- Function: bone of the middle finger in a one-motor hand, and crank for the link that moves the thumb.
- Coordinates from the finger axis, x toward the wrist and z toward the back of the hand.
- One face lies on a hardened steel gear segment, 6.35 mm thick, that drives it. Both share a 9 mm bush on the axis, a 4 mm dowel at (-11, -1.5) and a 6.015 mm crank pin at (10.99, -0.38). The segment's seats are already ground.
- Two M3 screws pass through at (-15.5, 2.5) and (-15.5, -5.5).
- The link pulls on the crank pin, beyond the free face, with up to 1,900 N.
- The tip lies near (-66, -34), wears a rubber cap and takes 230 N across.
- It runs in a soft finger with a cavity 10 mm wide, through (-43, 4), (-55, -4), (-63, -18) and (-66, -31), with 8, 7, 5 and 4.5 mm free to each side.
- Yearly need: 40.

The link's pull and the fingertip's load both act in the plane of the finger, so a plate serves as bone and crank in one: 4.76 mm 7075-T6, laser-cut.

Behind the hub a short tail reaches round the crank pin, with 2.3 mm of metal outside the hole and 3.5 mm between pin and bush. The pin is pressed through both segment and finger. This gives it a seat 11.1 mm long against the tilting pull of the link.

Bush, dowel and pin lie nearly in a row, and only the dowel has play, 0.01 mm a side. Two separate jigs wouldn't match that. The finger is therefore screwed to its finished segment, whose ground seats guide drill and reamer. The dowel's hole is then opened by 0.04 mm, and the two stay a numbered pair.

Toward the tip the bone narrows to 4.2 mm. There 230 N at 11.3 mm make 186 MPa, which the alloy bears easily.

CAD program (build123d, mm):

```python
"""Middle finger. The long bush fills its seat, and the crank pin ties its tail to the segment. Its three seats are reamed through the segment's, and the two stay a pair.
The brief's z is Y here, and Z runs from the segment's side to the free face."""

import math
from build123d import *

M3_CLEAR = 3.4
FINGER_PIVOT = Vector(-80, 21)
BUSH_D = 9
HUB_R = 7.5
CRANK = 11
FINGER_CRANK_ANGLE = -2
CRANK_EYE_R = 5.3
LINK_PIN_D = 6
FINGER = 4.76
MIDDLE_BONE = [(-120, 24, 5), (-135, 16, 4.2), (-144, -2.5, 2.1), (-146.5, -13.5, 2.1)]
KNUCKLE = Vector(-15.5, -1.5)
KNUCKLE_R = 7
KNUCKLE_DOWEL = Vector(-11, -1.5)
DOWEL_D = 4
KNUCKLE_SCREW_PITCH = 8
LEAD_IN = 0.3
EASY = 0.02


def polar(r, angle):
    return Vector(r * math.cos(math.radians(angle)), r * math.sin(math.radians(angle)))


FINGER_CRANK = polar(CRANK, FINGER_CRANK_ANGLE)
KNUCKLE_SCREWS = [KNUCKLE + Vector(0, side * KNUCKLE_SCREW_PITCH / 2) for side in (1, -1)]


def outline(circles, inside=6):
    """The face inside a line that runs anticlockwise round circles (x, y, r); where it turns inward it gets the inside radius."""
    spots, radii = [Vector(*tuple(c)[:2]) for c in circles], [tuple(c)[2] for c in circles]
    outward = []
    for k in range(len(circles)):
        span = spots[k] - spots[k - 1]
        outward.append(span.normalized().rotate(Axis.Z, -math.degrees(math.acos((radii[k - 1] - radii[k]) / span.length))))
    arcs = []
    for spot, r, a, b in zip(spots, radii, outward, outward[1:] + outward[:1]):
        turn = math.degrees(math.atan2(a.cross(b).Z, a.dot(b)))
        if -120 < turn < 0 and len(circles) > 2:
            spot, r = spot + (a + b) * ((r + inside) / (1 + a.dot(b))), -inside
        else:
            turn %= 360
        arcs.append([spot + way * r for way in (a, a.rotate(Axis.Z, turn / 2), b)])
    return Face(Wire([e for k, arc in enumerate(arcs) for e in (Edge.make_line(arcs[k - 1][2], arc[0]), Edge.make_three_point_arc(*arc))]))


def disc(spot, r):
    return (spot.X, spot.Y, r)


def bone(rows, pivot):
    """The circles of a digit, out along its upper side and home along its lower side."""
    circles = [(x - pivot.X, z - pivot.Y, r) for x, z, r in rows]
    return circles + circles[-2::-1]


def finger_outline(rows, *tail):
    knuckle = disc(KNUCKLE, KNUCKLE_R)
    return outline([*tail, (0, 0, HUB_R), knuckle, *bone(rows, FINGER_PIVOT), knuckle, *[(0, 0, HUB_R)] * len(tail)])


KNUCKLE_HOLES = [(s, M3_CLEAR) for s in KNUCKLE_SCREWS]
BUSH_SEAT, DOWEL_SEAT = (Vector(), BUSH_D), (KNUCKLE_DOWEL, DOWEL_D + EASY)
MIDDLE_SEATS = [BUSH_SEAT, DOWEL_SEAT, (FINGER_CRANK, LINK_PIN_D)]


def middle_outline():
    """Its tail is the crank of the thumb's link."""
    return finger_outline(MIDDLE_BONE, disc(FINGER_CRANK, CRANK_EYE_R))


face = middle_outline()
thick = FINGER
holes = KNUCKLE_HOLES
seats = MIDDLE_SEATS

with BuildPart() as part:
    extrude(face, thick, dir=(0, 0, 1))
    for spot, d in holes:
        with Locations(spot):
            Hole(d / 2)
    for spot, d in seats:
        with Locations(Plane(spot + Vector(0, 0, thick)), Plane(spot, z_dir=(0, 0, -1))):
            CounterSinkHole(d / 2, d / 2 + LEAD_IN, counter_sink_angle=90)

result = part.part
```
